An actuator's electrics need a fixed wall to live on, so that its cover can come off without touching a wire. Coordinates: y up from the screw axis, z forward from the rear pin, x sideways, with this wall on the minus side.

- It stands on two machined pads under the gear housing, at y -25.1. They have M3 threads at x ±13, z 45.5.
- Its outer face is at x -26.1. The cover's inside is 61 mm up and ends at z 168.8; two M3 cover screws enter at y 52, z 58 and 104.
- It carries a 61 x 45 mm circuit board on two M3 standoffs, at y 20, z 110 and 150; a panel socket with an M12 thread and flats 11 mm apart; and a relief for a 4.5 mm cord that snaps into a 10 x 9 mm hole.
- The guide tube's keel reaches y -25. A small plug enters its side at x 9, z 128.5, and needs shielding from below.
- People pull on both cables.
- 2,000 a year.

The wall is upright and its fixings lie flat beneath the housing, so it becomes an angle: one blank of 1.2 mm DC01, laser cut and folded once.

The upright runs from z 27 to 168.6 and up to y 59.5, just inside the cover. The foot turns under the actuator from z 31 to 140 and reaches x 18. That is more than the two pad screws need, but it takes the foot past the small plug and covers it from below. Its upper face is at y -25.1, so it passes under the keel.

The socket and the cord relief sit side by side at y 48, above the board, at z 156 and 130. Both holes have flats, so a pull or twist on a cable can't turn them. Four 4.2 mm holes take pressed-in standoffs and clinched nuts, since 1.2 mm is too thin to tap. All four holes are masked from the powder.

CAD program (CadQuery, mm):

```python
"""Cover wall."""

import math
import cadquery as cq

M3_HOLE = 3.4
CASE_FRONT = 45.5
PAD_X = 13
PAD_Y = -25.1
COVER_T = 1.2
COVER_BEND = 1.2
COVER_WIDTH = 52.2
COVER_FROM = 27
COVER_TO = 170
COVER_GAP = 0.2
COVER_NOTCH_R = 1.5
COVER_SCREWS, CLINCH_D = [(52, 58), (52, 104)], 4.2
WALL_TOP, WALL_FOOT, WALL_FOOT_TIP = 59.5, (31, 140), 18  # this wall stands on the gear housing's pads, shields the small plug in the keel and carries the electrics
COVER_EDGE = PAD_Y + COVER_BEND
STANDOFF_D = 4.2
SOCKET_AT, SOCKET_HOLE, SOCKET_FLATS = (48, 156), 12.2, 11.2
RELIEF_AT, RELIEF_HOLE, RELIEF_FLATS = (48, 130), 10, 9
JUNCTION_AT = (17, 110)
JUNCTION_SCREWS = [(0, -3), (40, -3)]  # a driver passes over the guide tube


def wall_plane():
    """Across: the actuator's y; up: its z."""
    return cq.Workplane("YZ", origin=(-COVER_WIDTH / 2, 0, 0))


def flatted_hole(at, d, flats):
    slab = wall_plane().center(*at).rect(flats, 2 * d).extrude(COVER_T)
    return wall_plane().center(*at).circle(d / 2).extrude(COVER_T).intersect(slab)


wall = (
    wall_plane()
    .moveTo(COVER_EDGE, COVER_FROM)
    .rect(WALL_TOP - COVER_EDGE, COVER_TO - COVER_T - COVER_GAP - COVER_FROM, centered=False)
    .extrude(COVER_T)
    .edges("|X")
    .fillet(COVER_NOTCH_R)
)
standoffs = [(JUNCTION_AT[0] - y, JUNCTION_AT[1] + x) for x, y in JUNCTION_SCREWS]
wall = wall.cut(wall_plane().pushPoints(standoffs).circle(STANDOFF_D / 2).extrude(COVER_T))
wall = wall.cut(wall_plane().pushPoints(COVER_SCREWS).circle(CLINCH_D / 2).extrude(COVER_T))
for at, d, flats in ((SOCKET_AT, SOCKET_HOLE, SOCKET_FLATS), (RELIEF_AT, RELIEF_HOLE, RELIEF_FLATS)):
    wall = wall.cut(flatted_hole(at, d, flats))

# the foot, with the bend that joins it to the wall
outer = COVER_BEND + COVER_T
bend_x = -COVER_WIDTH / 2 + outer
diagonal = math.sqrt(0.5)
foot = (
    cq.Workplane("XY", origin=(0, 0, WALL_FOOT[0]))
    .moveTo(WALL_FOOT_TIP, PAD_Y)
    .lineTo(bend_x, PAD_Y)
    .threePointArc(
        (bend_x - COVER_BEND * diagonal, COVER_EDGE - COVER_BEND * diagonal),
        (bend_x - COVER_BEND, COVER_EDGE),
    )
    .lineTo(bend_x - outer, COVER_EDGE)
    .threePointArc(
        (bend_x - outer * diagonal, COVER_EDGE - outer * diagonal),
        (bend_x, COVER_EDGE - outer),
    )
    .lineTo(WALL_FOOT_TIP, PAD_Y - COVER_T)
    .close()
    .extrude(WALL_FOOT[1] - WALL_FOOT[0])
)
pad_holes = (
    cq.Workplane("XZ", origin=(0, PAD_Y, 0))
    .pushPoints([(-PAD_X, CASE_FRONT), (PAD_X, CASE_FRONT)])
    .circle(M3_HOLE / 2)
    .extrude(COVER_T)
)

result = wall.union(foot).cut(pad_holes)
```
